This wheel turns round a fixed obstacle. Zero is its lower face. On its axis stands a plastic hood of 5.3 mm diameter up to 1.25 mm, then a 3.0 mm boss up to 2.9 mm, which carries the gear's weight and the 1.2 mm pin.

Its driver has 9 teeth, module 0.3, 20 degrees, shift +0.4, at 7.05 mm, toothed from -0.3 to 1.05 mm; reduction 4.22:1. A separate pinion with a 2.025 mm stub enters from above and turns with the wheel. That pinion drives a wheel whose face starts at 4.5 mm, so its teeth must begin a little lower. On the driver's axis a 5.68 mm pinion turns from 1.2 mm upward.

Torque is 0.042 N m at stall, 0.063 when the steering is forced back. Greased. Quantity 50,000 a year.

Teeth are needed low down and the pinion high up, with the hood between, so the wheel becomes a bell. The ratio gives 38 teeth at shift -0.4. The face is 0.9 mm, which leaves 0.3 mm under the neighbouring pinion.

The bell is 6.0 mm inside, 0.35 mm clear of the hood. Outside it is 7.6 mm, which clears the 5.68 mm pinion by 0.41 mm and leaves a 0.8 mm wall. It is 4.2 mm high, so the pinion's teeth start 0.3 mm below the wheel they drive.

The roof is 1.2 mm thick, to give the stub length to grip in its 2.0 mm bore. Its underside sits at 3.0 mm, so a stub that stands 0.1 mm proud takes the thrust on the boss. Tooth load is at most 0.063 N m / 5.7 mm = 11 N, light enough for brass, and the round shape suits turning from bar before hobbing.

The part in CadQuery (millimetres):

```python
"""Second wheel."""

from math import acos, cos, pi, radians, sin, tan
import cadquery as cq


class Teeth:
    """Involute teeth; backlash is taken off each tooth's thickness."""

    def __init__(self, count, module, shift=0.0, angle=20, backlash=0.02):
        self.count = count
        self.module = module
        self.shift = shift
        self.angle = angle
        self.backlash = backlash

    @property
    def tip(self):
        return self.module * (self.count + 2 + 2 * self.shift)

    @property
    def root(self):
        return self.tip - 4.5 * self.module


WHEEL_2 = Teeth(38, 0.3, -0.4, backlash=0.03)
STACK_PLAY = 0.2  # over gears, pins, sensor and board, so that the shells' tolerance never pinches them
GEAR_GAP = STACK_PLAY + 0.1  # between wheels that overlap: more than their end play
SMALL_STUB = 2.0
STUB_CHAMFER = 0.1
WHEEL_1_Z = 17.95
WHEEL_1_T = 0.7
WHEEL_2_T = 0.9
OUTPUT_WHEEL_T = 3.0
WHEEL_2_Z = WHEEL_1_Z + WHEEL_1_T + GEAR_GAP
OUTPUT_WHEEL_Z = WHEEL_2_Z + WHEEL_2_T + GEAR_GAP
WHEEL_3_Z = OUTPUT_WHEEL_Z + OUTPUT_WHEEL_T + GEAR_GAP
PINION_2_Z = WHEEL_3_Z - GEAR_GAP
BELL_D, BELL_BORE, BELL_H, BELL_ROOF = 7.6, 6.0, PINION_2_Z - WHEEL_2_Z, 1.2


def polar(radius, angle):
    return radius * cos(angle), radius * sin(angle)


def toothed(teeth):
    """The outline of a gear, with a tooth on +x."""
    alpha = radians(teeth.angle)
    base, tip, root = teeth.module * teeth.count / 2 * cos(alpha), teeth.tip / 2, teeth.root / 2
    thickness = teeth.module * (pi / 2 + 2 * teeth.shift * tan(alpha)) - teeth.backlash
    start, step = max(base, root), 2 * pi / teeth.count

    def half(radius):
        pressure = acos(min(base / radius, 1))
        return thickness / (teeth.module * teeth.count) + tan(alpha) - alpha - tan(pressure) + pressure

    flank = [start + (tip - start) * part for part in (0, 0.12, 0.35, 0.65, 1)]
    outline = cq.Workplane("XY").moveTo(*polar(root, -half(start)))
    for k in range(teeth.count):
        mid = k * step
        if root < start:
            outline = outline.lineTo(*polar(start, mid - half(start)))
        outline = (
            outline.spline([polar(r, mid - half(r)) for r in flank[1:]], includeCurrent=True)
            .threePointArc(polar(tip, mid), polar(tip, mid + half(tip)))
            .spline([polar(r, mid + half(r)) for r in flank[-2::-1]], includeCurrent=True)
        )
        if root < start:
            outline = outline.lineTo(*polar(root, mid + half(start)))
        outline = outline.threePointArc(polar(root, mid + step / 2), polar(root, mid + step - half(start)))
    return outline.close()


# the bell covers the hood of the motor pinion
bell = cq.Workplane("XY").circle(BELL_D / 2).extrude(BELL_H)
bore = cq.Workplane("XY").circle(BELL_BORE / 2).extrude(BELL_H - BELL_ROOF)

result = (
    toothed(WHEEL_2)
    .extrude(WHEEL_2_T)
    .union(bell)
    .cut(bore)
    .faces(">Z")
    .workplane(origin=(0, 0, 0))
    .cskHole(SMALL_STUB, SMALL_STUB + 2 * STUB_CHAMFER, 90)
)
```
